- Plastic pellets of 1 to 5 mm fall through a hand valve and then down a slanted tube into an extruder. This part joins valve and tube.
- Datum: the point where the valve's vertical axis meets the tube's axis. The tube slopes at 45°, is 42 mm across outside and 34 inside, and is cut off in the plane that halves the bend.
- The valve's lower face is 13 above the datum. It has an internal thread G1 1/4, 14 deep, and a bore of 32. Its end piece can be screwed on by itself, before the valve is put together.
- Pellets must not catch on any step or rust.
- The valve's lever is 185 long. A hand pulls it with about 100 N, which puts 18.5 N m on the pipework.
- 20 a year.

The bend needs a mitre at one end and the valve a pipe thread at the other, with very little length between them.

I take stainless 304 tube, 41.9 outside and 34 inside. The bore equals the slanted tube's, so the pellets meet no ledge at the joint, and it is wider than the valve's 32 above.

The thread G1 1/4 is cut first, on a longer piece that can be held well. Then the end is milled off at 22.5°, half of the 45° bend, so that both cut faces match for welding.

On its axis the nipple is 27 long: 13 up to the valve and 14 of thread. On the short side of the mitre 4 of plain wall remain below the thread.

The weakest place is the thread's root, about 39 across. There the lever's 18.5 N m give 18500 / 2430 = 8 N/mm², which is harmless.

The model, in FreeCAD:

```python
"""Feed nipple."""

import math
import FreeCAD as App
import Part
from FreeCAD import Vector

EXTRUDER_X = -15
THROAT_Z = 2629
THROAT_ANGLE = 45
PIPE_D = 41.9
PIPE_BORE = 34
PIPE_THREAD_L = 14
VALVE_X = 118
VALVE_Z = 2823
VALVE_L = 96


def size(span):
    return span[1] - span[0]


def rod(d, z):
    """Cylinder over the span z."""
    return Part.makeCylinder(d / 2, size(z), Vector(0, 0, z[0]))


CHUTE = (58, (VALVE_X - EXTRUDER_X) / math.cos(math.radians(THROAT_ANGLE)))
MITRE, ELBOW_Z = (90 - THROAT_ANGLE) / 2, THROAT_Z + CHUTE[1] * math.sin(math.radians(THROAT_ANGLE))
NIPPLE_L = VALVE_Z - VALVE_L / 2 + PIPE_THREAD_L - ELBOW_Z
span = (-PIPE_D, NIPPLE_L)

pipe = rod(PIPE_D, span).cut(rod(PIPE_BORE, span))

# everything below the mitre plane goes
w = 4 * PIPE_D
below = Part.makeBox(w, w, w, Vector(-w / 2, -w / 2, -w))
below.rotate(Vector(0, 0, 0), Vector(0, 1, 0), MITRE)

result = pipe.cut(below)
Part.show(result)
```
